A motor swings a glass prism into the beam of a stage light and out again. This part carries the glass; 2,000 a year are needed.

- The motor's 5 mm shaft is parallel to the beam and 50 mm from it. A hub on the shaft, 18 mm across, offers two M3 threads 6 mm either side of the axis, square to the arm.
- The prism is 34 mm across and 6 mm thick; 28 mm must stay clear. It is on the hub's side of the part.
- Two pillars, 6 mm across, stand 38.1 mm from the shaft, 66.8 degrees either side of the line to the beam. They are the end stops.
- At either stop the 24 mm beam must be free.
- A return spring of 0.6 mm wire hooks in 15 mm from the shaft.
- On the side away from the hub there are 3 mm of room.
- Keep it light: it sits ahead of the head's balance point.

Only a flat part fits the room, and it should weigh little, so the arm is laser-cut from 1.5 mm aluminium sheet, tumbled and anodised black.

A ring at 50 mm radius carries the glass. Its opening is 30 mm, which leaves a 2 mm ledge all round to glue the prism to. Outside it is 36 mm, so the ring and not the glass meets the pillars. The rim is 3 mm wide, twice the sheet's thickness, and cuts cleanly.

The ring touches a pillar after 44 degrees. The prism's centre is then 2 x 50 x sin 22° = 37 mm from the beam's, and the ring's edge 19 mm, clear of the beam's 12 mm radius.

A 12 mm wide arm leads to a 20 mm disc with two 3.4 mm holes and a 5.4 mm bore, so the hub alone locates it. The spring hooks into a 1.5 mm hole.

The model, in FreeCAD:

```python
"""Prism arm."""

import FreeCAD as App
import Part
from FreeCAD import Vector

SHEET = 1.5
CLEAR = {3: 3.4, 4: 4.5, 5: 5.5, 6: 6.6}
MOTOR_SHAFT = 5
SIDE_R = 50
HUB_D = 18
HUB_HOLES = [(0, 6), (0, -6)]
PRISM_RIM = 18
COIL_WIRE = 0.6
COIL_HOOK = 15


def disc(x, y, radius):
    return Part.makeCylinder(radius, SHEET, Vector(x, y, 0))


hub = disc(0, 0, HUB_D / 2 + 1)
bar = Part.makeBox(SIDE_R, 12, SHEET, Vector(0, -6, 0))
rim = disc(SIDE_R, 0, PRISM_RIM)
arm = hub.multiFuse([bar, rim]).removeSplitter()

holes = [
    disc(SIDE_R, 0, PRISM_RIM - 3),
    disc(0, 0, (MOTOR_SHAFT + 0.4) / 2),
    disc(COIL_HOOK, (SHEET - COIL_WIRE) / 2, SHEET / 2),
]
holes += [disc(x, y, CLEAR[3] / 2) for x, y in HUB_HOLES]
for hole in holes:
    arm = arm.cut(hole)

result = arm.removeSplitter()
Part.show(result)
```
